This piece is the base of a tomato picking robot's torso: it stands on the turning waist column and everything above stands on it. Datum is the column's axis; x ahead, y left, in mm.

- Column: 78 across, with a spigot 50 across and 4 high; four M5 screws on a 65 circle at 45°.
- M4 from above: side frames (±30, ±113), loudspeaker bracket (70, ±30), cable post (-31, -33).
- From below: back panel hangs on M4 at (-98, ±52); front panel's M3 nuts at (88, ±58).
- M3 board posts: 120 × 54 about (-14, -71); 58 × 49 about (-10, 71); (-76, -22) and (-32, 22).
- Room: ±113 by ±131, corners cut from (113, 74) to (50, 131).

It carries 13 kg and a tilting moment of 25 N m. Damp air. Five a year.

Most of this job is holding many things in place on one flat face, so a single plate of 4 mm aluminium 5052 does it: laser cut, with the threads tapped in a jig.

Tapping the plate itself gives 4 mm of thread, nearly six turns of M4, and needs no nuts under a torso that is hard to reach from below. There are nine M4 and ten M3 threads. The front panel has its own nuts, so its two holes are plain, at 3.8 mm for some play.

For strength I count only a strip as wide as the column. Half of the 25 N m on 78 × 4² / 6 = 208 mm³ gives 60 MPa, well under the sheet's yield.

The middle hole is 50.2 mm and centres on the spigot. The outline is an octagon of 220 × 261 mm, which follows the shell with a small gap all round.

The model, in CadQuery:

```python
"""Torso floor."""

import cadquery as cq

CLEAR = {1.6: 1.8, 2: 2.4, 3: 3.4, 4: 4.5, 5: 5.5, 6: 6.6}
SKIN = 1.5
PLATE = 4
RING_PCD_IN = 65
DRIVER_HOLES = (44, 44)
COMPUTER_HOLES = (58, 49)
COLUMN_BORE = 44
TIE_POST = (-31, -33)
TORSO_D = 230
TORSO_W = 265
BOTTOM_CUT = (50, 74)
INNER_HALF = TORSO_W / 2 - SKIN
BOTTOM_TAB_SCREWS = [(TORSO_D / 2 - 27, y) for y in (-58, 58)]
BACK_SCREWS = [(TORSO_D / 2 - 17, y) for y in (-52, 52)]
FRAME_FOOT_SCREWS = [(x, 18 - INNER_HALF) for x in (-30, 30)]
SPEAKER = (98, 170, 80)
SPEAKER_PROUD = 20
SPEAKER_BACK = TORSO_D / 2 + SPEAKER_PROUD - SPEAKER[2]
SPEAKER_FOOT_SCREWS = [(SPEAKER_BACK + 15, y) for y in (-30, 30)]
ARM_BOARD_HOLES = (120, 54)
ARM_BOARD_AT = (-14, -71)
COMPUTER_AT, TORSO_DRIVER_AT = (-10, 71), (-54, 0)


def corners(size, centre=(0, 0)):
    return [(centre[0] + x * size[0] / 2, centre[1] + y * size[1] / 2) for x in (-1, 1) for y in (-1, 1)]


def both_ends(points):
    """The points, and the same turned half round."""
    return points + [(-x, -y) for x, y in points]


def mirrored(half):
    """An outline's corners, from those of its right half."""
    return half + [(-x, y) for x, y in reversed(half)]


def diagonal(size, centre):
    return corners(size, centre)[::3]


def octagon(x, y, on_sides, on_ends):
    return mirrored([(on_sides, -y), (x, -on_ends), (x, on_ends), (on_sides, y)])


BACK_PANEL_SCREWS = [(-x, y) for x, y in BACK_SCREWS]
TORSO_BOARD_SCREWS = corners(ARM_BOARD_HOLES, ARM_BOARD_AT) + corners(COMPUTER_HOLES, COMPUTER_AT) + diagonal(DRIVER_HOLES, TORSO_DRIVER_AT)


def make_torso_floor():
    """Bolted to the column; the boards stand on it."""
    return (
        cq.Workplane("XY")
        .polyline(octagon(TORSO_D / 2 - 5, INNER_HALF - 0.5, BOTTOM_CUT[0] - 3, BOTTOM_CUT[1] - 1))
        .close()
        .extrude(PLATE)
        .faces(">Z")
        .workplane(origin=(0, 0, 0))
        .pushPoints([(0, 0)])
        .hole(COLUMN_BORE + 6.2)
        .polarArray(RING_PCD_IN / 2, 45, 360, 4)
        .hole(CLEAR[5])
        .pushPoints(BOTTOM_TAB_SCREWS)
        .hole(CLEAR[3] + 0.4)
        # threads, plain at their major diameter
        .pushPoints(both_ends(FRAME_FOOT_SCREWS) + SPEAKER_FOOT_SCREWS + BACK_PANEL_SCREWS + [TIE_POST])
        .hole(4)
        .pushPoints(TORSO_BOARD_SCREWS)
        .hole(3)
    )


result = make_torso_floor()
```
